On the lead end of a motor's stator core, one piece must insulate the end turns, hold the coils' terminals and carry a circuit board. The core's end face is the datum: 62 mm outside, 33 mm bore, twelve teeth 4.6 mm wide, slot mouths 2.2 mm. One coil goes round each tooth, between 19.6 and 26.6 mm from the axis. It starts and ends on two pins, 1 mm thick and 8 mm long with a 1.08 mm gripping foot, at radius 18.2 mm and 7.5 degrees either side of the tooth. The board, 1.6 mm thick and 55.6 mm across, lies 9 mm above the datum, goes over all 24 pins and must fit at only one angle. Its edge has three notches, 3.4 mm wide and open from 26.7 mm radius outward, at 30, 120 and 210 degrees from a tooth. A 32 mm rotor turns inside. The pins are dip-soldered, the winding is of the 155 °C class at 460 V, and 6,000 pieces are needed a year.

Solder heat reaches the pins while they sit in the plastic, so I mould the piece in PPS with 40% glass, which also stands 155 °C for good.

A 3 mm ring covers the iron and repeats the slots. Inside the coils each tooth has a post, 6.2 mm high, wide enough for both of its pins. The pin holes are 2.5 mm deep and blind, which shuts the pins' feet off from the rotor. Their 1 mm bore grips the 1.08 mm foot.

Outside the coils runs a rim, 60 mm across and about 1.5 mm thick, with a rib behind every coil. Both end at 9 mm, and the board lies on the ribs. Three lugs stand on the ribs, at 30, 90 and 210 degrees. Lugs at 30, 120 and 210 degrees, to match the brief's notches, would hold the board to one angle right side up, but turned over about the 120-degree line it would still fit, with its connections mirrored. So the middle lug is at 90 degrees, and I ask the board's designer to move the 120-degree notch to 90 as well, at the same size; without that the board doesn't go on. The gaps are 60, 120 and 180 degrees, so the board fits at one angle only, and a turned board stays off. The lugs stand 12.5 mm high against 11.7 mm for the pin tips, so they guide the board before it meets the pins. The posts and lugs have draft for the mould.

The part in CadQuery (millimetres):

```python
"""Terminal insulator. At the lead end; each horn is a post for the two pins on which the winder starts and ends its coil."""

import math
import cadquery as cq

SLOTS = 12
STATOR_ID = 33
TOOTH_W, SLOT_MOUTH, SLOT_NECK, SLOT_TOP, SLOT_FLOOR, SLOT_R = 4.6, 2.2, 17.3, 18, 27.6, 0.6
HALF_PITCH = 180 / SLOTS
INSULATOR_D, INSULATOR_T, INSULATOR_H, INSULATOR_WALL, HORN_TOP, RIB_W = 60, 3, 9, 1.5, 6.2, 3.6
LUG_ANGLES, LUG_W, LUG_T, LUG_H = (30, 90, 210), 3, 1.1, 3.5  # three different gaps, so that the board fits at one angle and not when turned over; they lead it onto the pins
COIL_FROM = 19.6
COIL_TO = 26.6
COIL_PLAY = 0.1
PIN_R = 18.2
PIN_D = 1
PIN_HELD = 2.5


def lean(depth, angle):
    return depth * math.tan(math.radians(angle))


def around(part, start=0):
    """A copy of the part for each slot or tooth, about Z."""
    shape = part.val()
    return cq.Workplane("XY").polarArray(0, start, 360, SLOTS).eachpoint(lambda loc: shape.moved(loc))


def slot_half_width(u, inset=0.0):
    """Half the width of a slot, u from the axis, inside a lining of that thickness."""
    return lean(u, HALF_PITCH) - (TOOTH_W / 2 + inset) / math.cos(math.radians(HALF_PITCH))


def slot_cutter():
    """One slot, along X."""
    side = [(STATOR_ID / 2 - 1, SLOT_MOUTH / 2), (SLOT_NECK, SLOT_MOUTH / 2), (SLOT_TOP, slot_half_width(SLOT_TOP)), (SLOT_FLOOR, slot_half_width(SLOT_FLOOR))]
    neck = cq.selectors.BoxSelector((SLOT_NECK - 0.1, -5, -1), (SLOT_TOP + 0.1, 5, INSULATOR_T + 1))
    return (
        cq.Workplane("XY")
        .polyline([(u, -v) for u, v in side] + side[::-1])
        .close()
        .extrude(INSULATOR_T)
        .edges("|Z").edges(">X").fillet(SLOT_R)
        .edges("|Z").edges(neck).fillet(SLOT_R / 2)
    )


HORN_FROM, HORN_TO, RIB_FROM = STATOR_ID / 2 + 0.3, COIL_FROM - COIL_PLAY, COIL_TO + COIL_PLAY


def tooth_post(inner, outer, top):
    """A drafted post on an insulator's tooth on X, from its inner and its outer corner."""
    plans = []
    for z in (INSULATOR_T, top):
        inset = lean(z - INSULATOR_T, 1)
        side = [(inner[0] + inset, inner[1] - inset), (outer[0] - inset, outer[1] - inset)]
        points = [(x, -y) for x, y in side] + side[::-1]
        plan = cq.Sketch().polygon(points + points[:1]).vertices().fillet(0.4)
        plans.append(plan.moved(cq.Location(cq.Vector(0, 0, z))))
    return cq.Workplane("XY").placeSketch(*plans).loft(ruled=True)


def insulator_ring():
    """The cover of the stack's end, the rim, and a rib behind each coil."""
    rim = INSULATOR_D / 2
    ring = (
        cq.Workplane("XZ")
        .polyline([(STATOR_ID / 2 + 0.2, 0), (rim, 0), (rim - 0.1, INSULATOR_H), (rim - INSULATOR_WALL + 0.1, INSULATOR_H),
                   (rim - INSULATOR_WALL, INSULATOR_T), (STATOR_ID / 2 + 0.2, INSULATOR_T)])
        .close()
        .revolve(360, (0, 0, 0), (0, 1, 0))
        .edges("%CIRCLE")
        .edges(cq.selectors.RadiusNthSelector(1))  # the foot of the rim, inside
        .fillet(0.4)
    )
    rib = tooth_post((RIB_FROM, RIB_W / 2), (rim - 0.5, RIB_W / 2), INSULATOR_H)
    return ring.cut(around(slot_cutter(), HALF_PITCH)).union(around(rib))


horn = tooth_post(*[(x, lean(x, HALF_PITCH) - SLOT_MOUTH / 2) for x in (HORN_FROM, HORN_TO)], HORN_TOP)
pin_holes = (
    cq.Workplane("XY", origin=(0, 0, HORN_TOP))
    .polarArray(PIN_R, HALF_PITCH / 2, 360, 2 * SLOTS)
    .circle(PIN_D / 2)
    .extrude(-PIN_HELD)
)
insulator = insulator_ring().union(around(horn)).cut(pin_holes)

lug = (
    cq.Workplane("XY", origin=(RIB_FROM + 0.15 + LUG_T / 2, 0, INSULATOR_H))
    .placeSketch(cq.Sketch().rect(LUG_T, LUG_W).vertices().fillet(0.4))
    .extrude(LUG_H, taper=2)
)
for a in LUG_ANGLES:
    insulator = insulator.union(lug.rotate((0, 0, 0), (0, 0, 1), a))

result = insulator
```
